A folding chair needs a cloth backrest that a club can print and swap without tools. It spans two upright posts of 24 mm tube, 529.8 apart on their axes with the chair open.

Heights from the floor: the posts end at 782, with plugs no wider than the tube. The weld beads where the arms join the posts reach up to 617.

While the chair folds, each post swings outward before it comes in, by 10.8 at a height of 774 and by less lower down. The cloth must not hold the posts back. A sitter leans on it with 280 N. Outdoor use; 50,000 a year.

No fastener is needed if the band simply slips over the posts, so each end is a sleeve. It rests on the weld beads at 617 and stands 157 high, up to 774, just below the post tops.

The posts' swing decides the fit. A snug sleeve would be stretched at every fold, so each has 11 of room outside its post, against a swing of 10.8. Scatter in making can use up that 0.2, and the posts must then spring a little. The cost is a band that is 22 slack until someone leans back.

The cloth is coated 600 denier polyester, 0.6 thick, die cut flat, which leaves a plain panel for printing. Each sleeve laps 20 for two rows of stitches. The top and bottom edges have 10 mm hems, turned to the back and only between the sleeves, so the sleeves stay thin and slide easily.

The model, in CadQuery:

```python
"""Back band, drawn lying down: its height runs along y and its back faces +z.
The origin is midway between the posts' axes, 695.5 above the floor."""

from math import asin, cos, hypot, pi, radians, sin, sqrt
import cadquery as cq

TUBE_D = 24
TUBE_R = TUBE_D / 2
LINK_RISE = 191  # lower rivet to link rivet
LINK_PITCH = 196
LEG_PIVOT = 308
LEG_LINK = 80
WASHER_T = 1.6
END_PLAY = 0.25
GAP = WASHER_T + END_PLAY
STAGGER = TUBE_D + GAP  # the left frames stand this far behind the right ones
CLOTH_T = 0.6
PLY = CLOTH_T + 0.04  # middle to middle of two layers
BAND_HEIGHT = 157
BAND_EASE = 11  # room in each sleeve for its post to swing outward early in the fold
HEM_WIDTH = 10
SLEEVE_ANGLE, SLEEVE_NECK, SLEEVE_LAP = 33, 6, 20  # slope of a sleeve's flanks, radius at its seam, stitched overlap
SUM, DIFF = LEG_PIVOT + LEG_LINK, LEG_PIVOT - LEG_LINK
SQUARE, LINEAR = SUM**2 - DIFF**2, LINK_RISE * SUM
SLOPE = asin((LINEAR - sqrt(LINEAR**2 - SQUARE * (DIFF**2 + LINK_RISE**2 - LINK_PITCH**2))) / SQUARE)
HALF = LEG_PIVOT * cos(SLOPE)
POST_SPAN = hypot(2 * HALF, STAGGER)


def beside(run, gap):
    """The same run of cloth, this far to its right."""
    return [(length + gap * radians(turn), turn) for length, turn in run]


def sleeve(radius, angle, neck, lap, apart, ease=0):
    """Cloth that leaves its seam, runs round a tube and comes back to lap on itself, as (length, turn) along its middle;
    the lapped layers lie so far apart, and the tube can move outward by ease. Also gives the distance from the tube's axis to the seam."""
    a, r = radians(angle), radius + CLOTH_T / 2
    flank = (r * cos(a) - apart / 2 - neck * (1 - cos(a))) / sin(a)
    side = [(neck * a, -angle), (flank, 0)]
    if ease:
        side += [(r * a, angle), (ease, 0)]
    turn = 180 - 2 * sum(bend for _, bend in side)
    return [*side, (r * radians(turn), turn), *side[::-1], (lap, 0)], (neck + r) * sin(a) + flank * cos(a)


BAND_SLEEVE, BAND_REACH = sleeve(TUBE_R, SLEEVE_ANGLE, SLEEVE_NECK, SLEEVE_LAP, PLY, BAND_EASE)
BAND_RUN = [(POST_SPAN / 2 - BAND_REACH, 0), *BAND_SLEEVE]
TURN_RUN = [(CLOTH_T, 0), (1.5 * CLOTH_T * pi, 180), (HEM_WIDTH, 0)]
HEM_SPAN = POST_SPAN - 2 * (BAND_REACH + SLEEVE_LAP + CLOTH_T)
BAND_START = (0, -PLY / 2)


def trace(run, x, z):
    """The pieces of a run that starts along +x at (x, z), as (start, middle, end, turn)."""
    pieces, heading = [], 0
    for length, turn in run:
        points = [(x, z)]
        for part in (0.5, 1):
            bend = radians(turn) * part
            chord = length * part * (sin(bend / 2) / (bend / 2) if turn else 1)
            way = heading + bend / 2
            points.append((x + chord * cos(way), z + chord * sin(way)))
        pieces.append((*points, turn))
        x, z = points[-1]
        heading += radians(turn)
    return pieces


def cloth(run, start, width, thickness=CLOTH_T):
    """A strip of cloth that starts along +x at (x, z) and follows its run; its width lies along y."""
    x, z = start
    right = trace(beside(run, thickness / 2), x, z - thickness / 2)
    left = trace(beside(run, -thickness / 2), x, z + thickness / 2)
    outline = cq.Workplane("XZ").moveTo(*right[0][0])
    for _, middle, end, turn in right:
        outline = outline.threePointArc(middle, end) if turn else outline.lineTo(*end)
    outline = outline.lineTo(*left[-1][2])
    for end, middle, _, turn in reversed(left):
        outline = outline.threePointArc(middle, end) if turn else outline.lineTo(*end)
    return outline.close().extrude(width / 2, both=True)


band = cloth(BAND_RUN, BAND_START, BAND_HEIGHT).mirror("YZ", union=True)

# hems, turned to the back between the sleeves
hem = (
    cloth(TURN_RUN, BAND_START, HEM_SPAN)
    .rotate((0, 0, 0), (0, 0, 1), 90)
    .translate((0, BAND_HEIGHT / 2, 0))
)
band = band.union(hem).union(hem.mirror("XZ"))

result = band
```
